Bracket between a servo motor's frame and its brake housing, 26 mm long. z runs rearward from its front face; x right and y up from the shaft's axis.

1. Frame: 121 mm register, 6 deep; M5 threads on a 137 circle at 60° and every 90°. Grooves up to 6 deep run along its four sides and end at this part's front face.
2. Bearing 47 x 14, from z = -1.5, sliding, with 1.5 mm for a wave washer behind; 980 N radial. Its outer ring must not creep. The shaft, 19.6 mm thick behind the bearing, runs on to the brake.
3. Winding connections: 110 mm across, reaching z = 9.1, and z = 10.1 between 100 and 120°, where the leads start.
4. Brake: 105 mm body seated at z = 17.5; three M4 on a 94 circle at 45, 165 and 285°.
5. Brake housing: 119 mm register at z = 26; M5 on 137 at 30° and every 90°.
6. Connector box on top at y = 65: M3 at 52 x 18.5 mm round x = -13.5, z = 13. Four leads pass at z = 9.
7. An M4 earth point near the leads.
8. M8 screws at 45° on a 145 circle need a free path.
9. IP67. 8,000 a year.

Bearing, brake, leads and two joints meet in one piece, so it is die-cast in A380, then turned from both sides so that its fits share an axis.

Across the middle runs a 4 mm wall, from z = 13.5 to the brake's seat at 17.5. The bearing's hub, 55 outside, stands forward from it, and room of 114 round the hub takes the connections. Six ribs tie hub and rim. The bearing's bore runs to z = 14; a groove 1.25 deep, halfway along the bearing, holds a 1.5 O-ring, which grips the outer ring. Behind, a recess 3 deep centres the brake.

Both spigots are 5.5 long with O-ring grooves 1.15 deep. The outside is a cross, notched for the M8 screws, and its horns are cored out to keep walls even.

A side core forms the lead window, about 18.6 x 8.6, inside a recess 0.8 deep for a gasket. The M4 earth boss stands at radius 33, below the window.

The model, in build123d:

```python
"""Rear bracket. z = 0 is its front face; sizes named ..._AT count from the motor's mounting face, 82.5 further forward."""

from math import cos, hypot, radians, sin, tan
from build123d import *

STOCK = 0.6  # on cast faces that are machined
DRAFT, CORE_DRAFT = 1, 3
LEAD = 0.5  # lead-in chamfers
PILOT_PLAY = 0.03
PITCH = {2.5: 0.45, 3: 0.5, 4: 0.7, 5: 0.8}
CLEARANCE = {2.5: 2.7, 3: 3.4, 4: 4.5, 5: 5.5}
FLANGE = 130
BODY, ARM, NOTCH_R, HORN_R = 128, 84, 9, 1.5
REAR_AT = 82.5
COVER_AT = 108.5
REAR_L = COVER_AT - REAR_AT
GROOVE_FIRST = 8.8
TIE_PCD, TIE_ANGLE, MID_ANGLE = 137, 30, 60  # circle; angle of the brake housing's bolts; angle of the bolts into the frame
TIE_THREAD = 11
REGISTER_D, SPIGOT_L, ROOM_D = 119, 5.5, 114
REAR_REGISTER_D = 121
ORING_FROM = 1.6
ORING_W = 2
ORING_DEPTH = 1.15
HORN_WALL = 2.2
HORN_LAND = 1.3
HORN_RIB = 5
HORN_BOSS_D = 9.6
HORN_POCKET_R = 1.7
HORN_DRAFT = 2
CORED_D, CORED_TAP_D, CORED_L = 5, 3.8, 12  # cast leads for the M5 bolts
RIB_T = 3.5
REAR_BEARING, REAR_BEARING_AT = (20, 47, 14), 81  # 6204, sliding in an H6 bore
CREEP_RING_AT, CREEP_GROOVE = REAR_BEARING_AT + REAR_BEARING[2] / 2, 1.25  # an O-ring keeps its outer ring from creeping
WAVE = (40, 46.5, 0.46, 1.5, 0.3, 4)  # bore, outside, thickness, room, drawn into its seats, waves
REAR_WALL, REAR_HUB_D, REAR_HOLE_D = 13.5, 55, 30
PAD_Y, PAD_FOOT_Y = 65, 54
WINDOW_AT, WINDOW_L, WINDOW_W, WINDOW_DEPTH = 91.5, 18, 8, 13.5
PAD_POCKETS, PAD_POCKET_DEPTH, HORN_PIN = [(7.5, 13, 11, 12), (-8.5, 21, 14, 5.5)], 4, (-27.2, 58.6)  # x, z, length, width
DEEP_POCKET = (2.5, 18.5)  # corner and depth of the pockets behind the frame's grooves
BOX_GASKET = (26, 15, 4)
GASKET_GAP = 0.8
EARTH_R, EARTH_ANGLE, EARTH_BOSS, YOKE_BOSS, BOSS_D = 33, 103, 10.5, 9.5, 9
POWER_X = -13.5
FOOT_W = 58
FOOT_SCREWS = (52, 18.5)
FOOT_THREAD = 6
YOKE_AT = 100
YOKE_D = 105
YOKE_RECESS = 3
BRAKE_PCD = 94
YOKE_SCREW_ANGLE = 45
BASED = (Align.CENTER, Align.CENTER, Align.MIN)


def polar(r, angle):
    return r * cos(radians(angle)), r * sin(radians(angle))


def circle_of(pcd, count, start):
    return [polar(pcd / 2, start + k * 360 / count) for k in range(count)]


def corners(across, along=None):
    return [(i * across / 2, j * (along or across) / 2) for i, j in ((1, 1), (-1, 1), (-1, -1), (1, -1))]


def slope(height, angle=CORE_DRAFT):
    return height * tan(radians(angle))


def level(z):
    return Plane.XY.offset(z)


def roof(x, y, z):
    """A plane that looks up (+y), with its origin at that point."""
    return Plane((x, y, z), x_dir=(1, 0, 0), z_dir=(0, 1, 0))


def half_section(*points):
    """Half of a round piece's section from (r, z) corners; a third number rounds that corner."""
    with BuildSketch(Plane.XZ) as section:
        with BuildLine():
            Polyline(*[p[:2] for p in points], close=True)
        make_face()
        for r, z, radius in (p for p in points if len(p) == 3):
            fillet(section.vertices().sort_by_distance((r, z, 0))[0], radius)
    return section.sketch


def body_section(z, inset=0):
    """The housing's cross: a square whose corners are notched for the mounting bolts."""
    with BuildSketch(level(z)) as section:
        Rectangle(BODY - 2 * inset, ARM - 2 * inset)
        Rectangle(ARM - 2 * inset, BODY - 2 * inset)
        by_radius = section.vertices().group_by(lambda v: round(hypot(v.X, v.Y)))
        fillet(by_radius[0], NOTCH_R + inset)
        fillet(section.vertices().group_by(lambda v: round(hypot(v.X, v.Y)))[-1], HORN_R)
    return section.sketch


def horn_pockets(z, bolts, register=REGISTER_D, rib=HORN_RIB, inset=0, r=HORN_POCKET_R):
    """Faces of the pockets that hollow the horns outside the seal; a boss and a rib stay at the bolts with these angles."""
    across, arm = BODY - 2 * (HORN_WALL + inset), ARM - 2 * (HORN_WALL + inset)
    with BuildSketch() as pockets:
        Rectangle(across, arm)
        Rectangle(arm, across)
        Circle(register / 2 + HORN_LAND, mode=Mode.SUBTRACT)
        with Locations(*[place for angle in bolts for place in circle_of(TIE_PCD, 4, angle)]):
            Circle(HORN_BOSS_D / 2, mode=Mode.SUBTRACT)
        for angle in (0, *bolts):
            with PolarLocations(0, 2, angle, 180):
                Rectangle(2 * BODY, rib if angle else 2 * GROOVE_FIRST, mode=Mode.SUBTRACT)
    with BuildSketch(level(z)) as rounded:
        add([face for face in pockets.faces() if face.area > 7 * r * r])
        offset(amount=-r)
        offset(amount=r)
    return rounded.sketch.faces()


def cored_leads(d, z, depth, start):
    """Four tapered pins on the circle of the tie bolts, from z by depth along z."""
    with BuildPart() as pins:
        with BuildSketch(level(z)):
            with PolarLocations(TIE_PCD / 2, 4, start):
                Circle(d / 2)
        extrude(amount=depth, taper=CORE_DRAFT)
    return pins.part


def spigot(d, z, way, length=SPIGOT_L):
    """A spigot with its O-ring groove, from the shoulder at z to the tip."""
    r, floor = (d - PILOT_PLAY) / 2, d / 2 - ORING_DEPTH
    steps = [(r, 0), (r, ORING_FROM), (floor, ORING_FROM), (floor, ORING_FROM + ORING_W), (r, ORING_FROM + ORING_W), (r, length - LEAD), (r - LEAD, length)]
    return [(radius, z + way * along) for radius, along in steps]


def drill_depth(d, thread):
    return thread + 2 * PITCH[d]


def tapped(d, thread):
    """A blind tapped hole that runs down from z = 0, with its tap drill and point."""
    core, deep = (d - PITCH[d]) / 2, drill_depth(d, thread)
    with BuildPart() as hole:
        revolve(half_section((0, 0), (d / 2, 0), (d / 2, -thread), (core, -thread), (core, -deep), (0, -deep - slope(core, 31))), Axis.Z)
    return hole.part


REAR_SEAT = REAR_BEARING_AT + REAR_BEARING[2] + WAVE[3] - REAR_AT
REAR_HUB_FACE, YOKE_SEAT = REAR_BEARING_AT - REAR_AT, YOKE_AT - REAR_AT


def pad_cores():
    """The side cores in the pad: the window for the leads, and two pockets beside it."""
    with BuildPart() as cores:
        with BuildSketch(roof(POWER_X, PAD_Y + 2, WINDOW_AT - REAR_AT)):
            SlotOverall(WINDOW_L + 0.6, WINDOW_W + 0.6)
        extrude(amount=-WINDOW_DEPTH - 2, taper=HORN_DRAFT)
        for x, z, length, width in PAD_POCKETS:
            with BuildSketch(roof(x, PAD_Y + 2, z)):
                RectangleRounded(length, width, 2)
            extrude(amount=-PAD_POCKET_DEPTH - 2, taper=CORE_DRAFT)
    return cores.part


def rear_bracket_casting():
    front, back, room = -SPIGOT_L - STOCK, REAR_L + SPIGOT_L + STOCK, ROOM_D / 2
    bore, hub, recess = REAR_BEARING[1] / 2, REAR_HUB_D / 2, YOKE_D / 2 - STOCK
    with BuildPart() as casting:
        extrude(body_section(-STOCK), REAR_L + 2 * STOCK, taper=DRAFT)
        with BuildSketch(level(-STOCK)):
            with Locations((POWER_X, PAD_FOOT_Y)):
                RectangleRounded(FOOT_W, PAD_Y + 1.5 * STOCK - PAD_FOOT_Y, 1, align=(Align.CENTER, Align.MIN))
        extrude(amount=REAR_L + 2 * STOCK, taper=DRAFT)
        for d, z, way in ((REAR_REGISTER_D, -STOCK, -1), (REGISTER_D, REAR_L + STOCK, 1)):
            with BuildSketch(level(z)):
                Circle(d / 2 + STOCK)
            extrude(amount=way * SPIGOT_L, taper=CORE_DRAFT)
        # motor side: bearing hub and room for the connection ring; brake side: the yoke's recess
        revolve(half_section((0, front), (room + 0.5, front), (room - 0.3, REAR_WALL, 1), (hub + 0.8, REAR_WALL, 2), (hub, REAR_HUB_FACE), (bore - 0.3, REAR_HUB_FACE), (bore - 1, REAR_SEAT - STOCK),
                             (REAR_HOLE_D / 2, REAR_SEAT - STOCK), (REAR_HOLE_D / 2 + 0.3, YOKE_SEAT + STOCK), (recess, YOKE_SEAT + STOCK), (recess + 0.2, YOKE_SEAT + YOKE_RECESS),
                             (recess + 2.5, YOKE_SEAT + YOKE_RECESS), (recess + 2.7, YOKE_SEAT, 0.6), (room - 0.5, YOKE_SEAT, 0.6), (room, back), (0, back)), Axis.Z, mode=Mode.SUBTRACT)
        with BuildSketch(level(REAR_WALL + 1)):
            with PolarLocations(BRAKE_PCD / 2, 3, YOKE_SCREW_ANGLE):
                Circle(BOSS_D / 2 + 0.4)
        extrude(amount=YOKE_BOSS - REAR_WALL - 1, taper=CORE_DRAFT)
        with BuildSketch(level(REAR_WALL + 1)):
            with PolarLocations((hub + room) / 2, 6, YOKE_SCREW_ANGLE + 30):
                Rectangle(room - hub + 2, RIB_T)
            with Locations(polar(EARTH_R, EARTH_ANGLE)):
                Circle(BOSS_D / 2)
        extrude(amount=EARTH_BOSS - REAR_WALL - 1, taper=CORE_DRAFT)
        # behind the frame's grooves, which the front face closes, the horns are cored from the rear only; beside the window a pin comes from the front
        for pocket in horn_pockets(-STOCK, [TIE_ANGLE, MID_ANGLE], REAR_REGISTER_D).sort_by(SortBy.AREA)[:8]:
            extrude(pocket, CORED_L, dir=(0, 0, 1), taper=HORN_DRAFT, mode=Mode.SUBTRACT)
        by_window = lambda pocket: pocket.center().X < 0 and pocket.center().Y > PAD_FOOT_Y
        for pocket in horn_pockets(REAR_L + STOCK, [TIE_ANGLE, MID_ANGLE], inset=slope(REAR_L, DRAFT)):
            extrude(pocket, CORED_L - 1.5 * by_window(pocket), dir=(0, 0, -1), taper=HORN_DRAFT, mode=Mode.SUBTRACT)
        for pocket in horn_pockets(REAR_L + STOCK, [TIE_ANGLE, MID_ANGLE], inset=slope(REAR_L, DRAFT), r=DEEP_POCKET[0]):
            if not by_window(pocket):
                extrude(pocket, DEEP_POCKET[1], dir=(0, 0, -1), taper=HORN_DRAFT, mode=Mode.SUBTRACT)
        with BuildSketch(level(-STOCK)):
            with Locations(HORN_PIN):
                Circle(CORED_D / 2)
        extrude(amount=CORED_L, taper=CORE_DRAFT, mode=Mode.SUBTRACT)
        for d, start, z, way in ((CORED_D, MID_ANGLE, -STOCK, 1), (CORED_D, MID_ANGLE, REAR_L + STOCK, -1), (CORED_D, TIE_ANGLE, -STOCK, 1), (CORED_TAP_D, TIE_ANGLE, REAR_L + STOCK, -1)):
            add(cored_leads(d, z, way * (CORED_L - 2), start), mode=Mode.SUBTRACT)
    return casting.part


REAR_BORE = [(REAR_BEARING[1] / 2 + LEAD, REAR_HUB_FACE), (REAR_BEARING[1] / 2, REAR_HUB_FACE + LEAD), (REAR_BEARING[1] / 2, REAR_SEAT)]
CREEP_GROOVE_D, CREEP_GROOVE_FROM = REAR_BEARING[1] + 2 * CREEP_GROOVE, CREEP_RING_AT - REAR_AT - ORING_W / 2
YOKE_BORE_IN_BRACKET = [(YOKE_D / 2 + LEAD, YOKE_SEAT + YOKE_RECESS), (YOKE_D / 2, YOKE_SEAT + YOKE_RECESS - LEAD), (YOKE_D / 2, YOKE_SEAT)]

with BuildPart() as bracket:
    add(rear_bracket_casting())
    add(pad_cores(), mode=Mode.SUBTRACT)
    turned = half_section((0, -SPIGOT_L), *spigot(REAR_REGISTER_D, 0, -1)[::-1], (FLANGE, 0), (FLANGE, REAR_L), *spigot(REGISTER_D, REAR_L, 1), (0, REAR_L + SPIGOT_L))
    revolve(turned, Axis.Z, mode=Mode.INTERSECT)
    for bore in (REAR_BORE, YOKE_BORE_IN_BRACKET):
        revolve(half_section((0, bore[0][1]), *bore, (0, bore[-1][1])), Axis.Z, mode=Mode.SUBTRACT)
    with Locations((0, 0, CREEP_GROOVE_FROM)):
        Cylinder(CREEP_GROOVE_D / 2, ORING_W, align=BASED, mode=Mode.SUBTRACT)
    with PolarLocations(TIE_PCD / 2, 4, MID_ANGLE):
        Hole(CLEARANCE[5] / 2)
    with Locations(*[(x, y, REAR_L) for x, y in circle_of(TIE_PCD, 4, TIE_ANGLE)]):
        add(tapped(5, TIE_THREAD), mode=Mode.SUBTRACT)
    with PolarLocations(BRAKE_PCD / 2, 3, YOKE_SCREW_ANGLE):
        Hole(4 / 2)  # M4
    with Locations(polar(EARTH_R, EARTH_ANGLE)):
        Hole(4 / 2)  # M4
    # seat of the connector box, with the gasket's recess
    with BuildSketch(roof(POWER_X, PAD_Y, REAR_L / 2)):
        Rectangle(FOOT_W + 2, REAR_L + 2)
    extrude(amount=2, mode=Mode.SUBTRACT)
    with BuildSketch(roof(POWER_X, PAD_Y, WINDOW_AT - REAR_AT)):
        RectangleRounded(BOX_GASKET[0] + 0.6, BOX_GASKET[1] + 0.6, BOX_GASKET[2])
    extrude(amount=-GASKET_GAP, mode=Mode.SUBTRACT)
    with Locations(*[roof(POWER_X + x, PAD_Y, REAR_L / 2 + z) for x, z in corners(*FOOT_SCREWS)]):
        add(tapped(3, FOOT_THREAD), mode=Mode.SUBTRACT)

result = bracket.part
```
